A driven wheel's right-angle gearbox has to hang from a sliding carrier above it, on both sides of a warehouse vehicle. Measured from the axle, the carrier's flat face spans 97 to 120 mm up and has M8 threads 108 mm up at ±18 and ±54 mm, with 6 mm dowels between them at ±36 mm standing out 10 mm; the gearbox has an 84 mm pilot 10 mm long, a 112 mm flange and eight M6 threads, 14 mm deep, on a 98 mm circle, the first 4.5 degrees above the horizontal, mirrored on the other side. The tyre meets the floor 90 mm below the axle, with 600 N upward and up to 360 N along or across, and 1,000 pieces are needed a year.

One flat piece can join the two faces, and one part number can serve both sides. I cut the blank from 6061-T6 by laser, then bore and drill it on the mill, because the pilot and dowels set the wheel's position.

At 12 mm thick it holds the whole 10 mm pilot, and an M6 x 25 screw still bites 13 mm into the gearbox. The lower end is round, with a radius of 58 mm, just beyond the flange. That leaves a ring only 16 mm wide round the bore, but the bolted flange backs it. Toward the carrier the plate widens to 136 mm, which leaves 14 mm from the centres of the outer M8 holes to the edge.

The tilted screw circle is not symmetrical. All holes go straight through and the bore has a lead-in on both faces, so the plate is simply turned over for the other side.

CAD program (build123d, mm):

```python
"""Gearbox plate."""

import math
from functools import cache
from build123d import *

MOTOR_TILT = 18
WHEEL_BOX_PILOT = 84
WHEEL_BOX_CIRCLE = 98
ARCH_UNDER = 97
ARCH_CROWN = 120
ARCH_BOLT_Z, ARCH_BOLTS, ARCH_DOWELS = 108, (-54, -18, 18, 54), (-36, 36)
CHEEK_T, CHEEK_W = 12, 136
CLEAR = {3: 3.4, 4: 4.5, 5: 5.5, 6: 6.6, 8: 9}
DOWEL_HOLE = 6.03
LEAD_IN = 0.5


def polar(radius, angle, about=(0, 0)):
    return (about[0] + radius * math.cos(math.radians(angle)), about[1] + radius * math.sin(math.radians(angle)))


def circle_of(diameter, count, start=0, about=(0, 0)):
    return [polar(diameter / 2, start + 360 * k / count, about) for k in range(count)]


CHEEK_BOLTS = circle_of(WHEEL_BOX_CIRCLE, 8, 22.5 - MOTOR_TILT)
HANGING = (Align.CENTER, Align.CENTER, Align.MAX)
OVER = Rot(180, 0, 0)


def above(points, z):
    """Places on a face that looks up."""
    return [Pos(x, y, z) for x, y in points]


def holes(places, diameter, depth):
    with Locations(*places):
        Cylinder(diameter / 2, depth, align=HANGING, mode=Mode.SUBTRACT)


def countersinks(places, diameter, bore):
    with Locations(*places):
        Cone(bore / 2, diameter / 2, (diameter - bore) / 2, align=HANGING, mode=Mode.SUBTRACT)


def seats(places, diameter, depth):
    """Fitting bores with a lead-in."""
    holes(places, diameter, depth)
    countersinks(places, diameter + 2 * LEAD_IN, diameter)


@cache
def make_gearbox_plate():
    """The origin is on the axle, halfway through the plate's thickness, and +Y points up to the carrier. Turned over, it serves the other side."""
    with BuildPart() as plate:
        with BuildSketch() as outline:
            Circle(CHEEK_W / 2 - 10)
            Polygon((CHEEK_W / 2 - 10, 0), (CHEEK_W / 2, ARCH_UNDER), (CHEEK_W / 2, ARCH_CROWN), (-CHEEK_W / 2, ARCH_CROWN), (-CHEEK_W / 2, ARCH_UNDER), (10 - CHEEK_W / 2, 0), align=None)
            fillet(outline.vertices().group_by(Axis.Y)[-1], 6)
        extrude(amount=CHEEK_T / 2, both=True)
        seats([Pos(0, 0, CHEEK_T / 2), Pos(0, 0, -CHEEK_T / 2) * OVER], WHEEL_BOX_PILOT, CHEEK_T / 2)
        holes(above(CHEEK_BOLTS, CHEEK_T / 2), CLEAR[6], CHEEK_T)
        holes(above([(x, ARCH_BOLT_Z) for x in ARCH_BOLTS], CHEEK_T / 2), CLEAR[8], CHEEK_T)
        holes(above([(x, ARCH_BOLT_Z) for x in ARCH_DOWELS], CHEEK_T / 2), DOWEL_HOLE, CHEEK_T)
    return plate.part


result = make_gearbox_plate()
```
